One shaft turns a toy's wheel and drives its moving legs. Along it, from the gearbox's middle plane and outward, lie a gear 2.4 mm wide from 1.3 mm, its outer face sunk 6.5 mm across and 1.4 mm deep round a 4 mm hub, which ends 0.45 mm below that face, at 3.25 mm; the gearbox wall, with plain nylon bores of 2.15 mm from 4 to 5.6 mm on both sides of the middle; a clutch hub from 5.75 to 9.2 mm, on which the wheel rides; and a pair of eccentrics from there to 14.65 mm. Gear, clutch and eccentrics must turn with it, and its end play should stay near 0.3 mm. A hand on the toy puts up to 50 N on the wheel at 7.4 mm, and the clutch slips at 22 mN m. With two in each toy, 400,000 are needed yearly.

The bores fix the diameter at 2 mm. About the outer bearing's middle the wheel's load has a lever of 2.6 mm: 130 N mm on 0.785 mm³, or 166 MPa. The clutch's torque adds 14 MPa in shear. Plain low-carbon wire stands both, so the axle is C10C, cut from wire and nickel-plated.

A collar 3.4 mm across and 0.6 mm thick is upset in one blow, with no turning. The gear is pressed home against it, and it runs 0.15 mm inside the outer wall. The clutch's hub sits 0.15 mm outside the same wall, so between them they set the end play without a clip.

Knurls under gear, clutch and eccentrics bite into the plastic bores. The axle is 19.7 mm long, with chamfered ends to start the presses; it stops at 13.8 mm, inside the eccentrics.

The part in CadQuery (millimetres):

```python
"""Axle. Knurled under the gear, the clutch and the eccentrics; the knurls are drawn plain."""

import cadquery as cq

GEARBOX_HALF = 5
GEARBOX_WALL = 1
AXLE_D = 2
AXLE_FROM, AXLE_TO, AXLE_FLOAT = -5.9, 13.8, 0.15  # from the middle of the gearbox
COLLAR_R, COLLAR_T = 1.7, 0.6  # the axle's: its gear is pressed home against it, and it bears on the outboard wall
COLLAR_FROM = GEARBOX_HALF - GEARBOX_WALL - AXLE_FLOAT - COLLAR_T


def axle_profile():
    """Half its section, from the middle of the gearbox."""
    r, point, far = AXLE_D / 2, 0.3, COLLAR_FROM + COLLAR_T
    return [(0, AXLE_FROM), (r - point, AXLE_FROM), (r, AXLE_FROM + point), (r, COLLAR_FROM), (COLLAR_R, COLLAR_FROM), (COLLAR_R, far), (r, far), (r, AXLE_TO - point), (r - point, AXLE_TO), (0, AXLE_TO)]


result = cq.Workplane("XZ").polyline(axle_profile()).close().revolve(360, (0, 0, 0), (0, 1, 0))
```
